Frame under a floor robot's main brush. It keeps the brush in and comes off by hand for removing hair.

- Datum: the brush's axis, at the machine's middle. The floor is 20.2 mm below.
- Brush: 40.4 mm across over 122 mm of bristles; bare core 29 mm across, reaching 70 mm left and 71 mm right.
- Deck above: underside 13.2 mm below the axis, 183 mm wide, from 24 mm ahead to 36 mm behind.
- Its 1.6 mm floor has two slots, 10 x 2.4 mm, 45 mm to either side, rear edges 33.4 mm behind. Round the brush it is open, to 21.4 mm ahead and behind, and from 72.5 mm left to 80.9 mm right. Over the clamp's four screws it has holes, 5.5 mm across and 4.5 mm deep, for bosses.
- Ahead are two windows, 9.4 mm wide, 74 mm to either side. Their front ledges are 31 mm ahead, tops 2.7 mm below the axis.
- The brush's right bearing cap, 14 mm across, must be held up at 75.8 mm right.
- A scraper's clamp screws on from below, 23 and 67 mm to either side, 27 mm behind. The scraper's bead, 124 mm long, stands 0.8 mm into the guard, from 18.6 to 20 mm behind.
- Sills push up with up to 35 N.
- 300,000 a year.

Upward knocks and downward holding are kept apart. The 2 mm plate lies flat against the deck, which takes the 35 N from a sill. Ahead of the brush the deck's lip begins 21.4 mm from the axis, so the plate runs on to 24 mm and rests on it by 2.6 mm. Ending at 21 mm, the plate would bear the sill alone: 35 N on the middle of a strip 125 mm long and about 5.3 x 2 mm in section gives 35 x 125 / 8 / 3.5 = 156 MPa, and ABS yields at about 40. The strip on the lip is about 8.3 mm wide. A push at the opening's very edge, 6.6 mm behind the lip, twists it: 35 x 6.6 / 2 = 116 Nmm to either side, about 12 MPa in shear, where ABS bears about 23. The edge then gives some 3 mm, into the bristles. Hooks and latches only have to keep the guard and the brush from falling out.

Two stiff hooks go into the rear slots first, and the guard swings up until two latches click over the front ledges. On this swing the latches' tops reach the windows about 2 mm too far ahead, so a finger eases them back as they enter. Each latch is a U, 8.8 mm wide and 26 mm tall, moulded with the plate, and a finger presses its free leg back. To clear the 0.75 mm barb, about 13 mm of a 1.4 mm leg bends, roughly 1 % strain, which ABS stands repeatedly.

The opening is 125 mm long, for 122 mm of bristles. Beyond it, curved shrouds pass under the bare core ends with 1.3 mm of air and stay 2.5 mm off the floor. A small post holds the bearing cap up, and four bosses take the clamp's screws.

The latches are open below, so the mould needs no slides.

The part in CadQuery (millimetres):

```python
"""Brush guard. The origin is on the floor at the machine's middle, 8 mm ahead of the brush's axis and 20.2 mm below it; the front is toward -y, left toward +x."""

from math import radians, tan
import cadquery as cq

SIDES = (1, -1)  # left, right


def both(*points):
    return [(side * x, y) for x, y in points for side in SIDES]


DRAFT, FINE = 1.0, 0.6
PILOT = 1.9
BOSS = 5.0
BARB = 0.65
ROLLER_Y = 8
ROLLER_Z = 20.2
CORE_R = 14.5
BRISTLE_X = 61
TUNNEL_R = 21.2
DECK_Y = (-16.3, 44.5)
DECK_Z = 7
DECK_FLOOR_Z = 8.6
DECK_PIVOT_Z = 17.5
IDLE_X = -78
END_CAP_D = 14
GUARD_X, GUARD_Y, GUARD_Z = 82, (-16, 41.5), 5  # the front edge rests on the deck's lip
CLAMP_X = 74
CLAMP_SCREWS = both((23, 35), (67, 35))
LATCH_X = 74
LATCH_W = 8.8
LATCH_Y = (DECK_Y[0] - 0.3, -22.9)
LATCH_Z = (8, 31)
GUARD_HOOKS = both((45, GUARD_Y[1] - 0.2))


def hook(width, z0, catch_z, thick=1.2):
    """A hook that stands on z0; its barbed face is at y = 0 and faces +y."""
    lean = (catch_z - z0) * tan(radians(FINE))
    side = [(-thick - lean, z0), (-lean, z0), (0, catch_z), (BARB, catch_z), (BARB, catch_z + 0.4),
            (-0.4, catch_z + 2), (-thick + lean, catch_z + 2)]
    envelope = cq.Workplane("XY", origin=(0, 0, z0)).rect(width, 8).extrude(catch_z + 3 - z0, taper=FINE)
    return cq.Workplane("YZ").polyline(side).close().extrude(width, both=True).intersect(envelope)


def guard_latch():
    """A U that stands up through the deck's hinge arm; a finger presses its free leg back, and the barb lets go."""
    (back, front), (low, top), catch = LATCH_Y, LATCH_Z, DECK_PIVOT_Z + 0.1
    side = [(GUARD_Y[0] + 1, GUARD_Z), (back - 1.4, GUARD_Z), (back - 1.7, top - 1.4), (front + 2.2, top - 1.4), (front + 1.3, low), (front + 0.15, low),
            (front, catch), (front - BARB - 0.1, catch), (front - BARB - 0.1, catch + 0.4), (front + 0.3, catch + 3.5), (front + 0.75, top),
            (back - 0.3, top), (back, DECK_Z), (GUARD_Y[0] + 1, DECK_Z)]
    latch = cq.Workplane("YZ").polyline(side).close().extrude(LATCH_W, both=True)
    for corner, radius in ((1, 1.5), (2, 1), (3, 1), (10, 2), (11, 2)):
        latch = latch.edges(cq.selectors.NearestToPointSelector((0, *side[corner]))).fillet(radius)
    envelope = cq.Workplane("XY", origin=(0, 0, GUARD_Z)).rect(LATCH_W, 60).extrude(top + 1 - GUARD_Z, taper=FINE)
    return latch.intersect(envelope)


SCRAPER = ((28, GUARD_Z + 0.8), (26.6, GUARD_Z + 0.8), (26.6, GUARD_Z), (23.2, GUARD_Z), (19.4, 1.2), (20, 0.6), (23.6, GUARD_Z - 0.9), (28, GUARD_Z - 0.9))

shroud_x = BRISTLE_X + 1.5
axis = (ROLLER_Y, ROLLER_Z)

guard = (
    cq.Workplane("XY", origin=(0, sum(GUARD_Y) / 2, GUARD_Z))
    .rect(2 * GUARD_X, GUARD_Y[1] - GUARD_Y[0])
    .extrude(DECK_Z - GUARD_Z)
    .edges("|Z")
    .fillet(1)
)

# shrouds below the brush's ends, and the tunnel between them
shroud = (
    cq.Workplane("YZ", origin=(0, *axis))
    .circle(CORE_R + 3.2)
    .extrude(CLAMP_X - 1, both=True)
    .intersect(cq.Workplane("XY").box(2 * GUARD_X, 60, GUARD_Z + 1, centered=(True, True, False)))
)
core = cq.Workplane("YZ", origin=(2 - CLAMP_X, *axis)).circle(CORE_R + 1.3).extrude(2 * CLAMP_X - 4.5)
tunnel = cq.Workplane("YZ", origin=(0, *axis)).circle(TUNNEL_R).extrude(shroud_x, both=True)
guard = guard.union(shroud).cut(core).cut(tunnel)

# holds the end cap up
rest = (
    cq.Workplane("XY", origin=(IDLE_X + 2.2, ROLLER_Y, DECK_Z))
    .rect(2.4, 7)
    .extrude(ROLLER_Z - END_CAP_D / 2 - 0.05 - DECK_Z, taper=DRAFT)
)
guard = guard.union(rest)

# the scraper's groove
groove = (
    cq.Workplane("XY", origin=(0, (SCRAPER[0][0] + SCRAPER[1][0]) / 2, GUARD_Z))
    .rect(2 * (BRISTLE_X + 1.3), SCRAPER[0][0] - SCRAPER[1][0] + 0.2)
    .extrude(SCRAPER[0][1] + 0.1 - GUARD_Z)
)
guard = guard.cut(groove)

# clamp screws
boss_h = 3.4
bosses = (
    cq.Workplane("XY", origin=(0, 0, DECK_Z))
    .pushPoints(CLAMP_SCREWS)
    .circle(BOSS / 2 + boss_h * tan(radians(FINE)))
    .extrude(boss_h, taper=FINE)
)
pilots = (
    cq.Workplane("XY", origin=(0, 0, GUARD_Z))
    .pushPoints(CLAMP_SCREWS)
    .circle(PILOT / 2)
    .extrude(DECK_Z + boss_h - GUARD_Z, taper=FINE)
)
guard = guard.union(bosses).cut(pilots)

for side in SIDES:
    guard = guard.union(guard_latch().translate((side * LATCH_X, 0, 0)))

for x, y in GUARD_HOOKS:  # tabs that go in first
    notch = cq.Workplane("XY", origin=(x, y + 0.48, GUARD_Z)).rect(9.4, 1).extrude(DECK_Z - GUARD_Z)
    guard = guard.cut(notch).union(hook(9, DECK_Z, DECK_FLOOR_Z + 0.1).translate((x, y, 0)))

result = guard
```
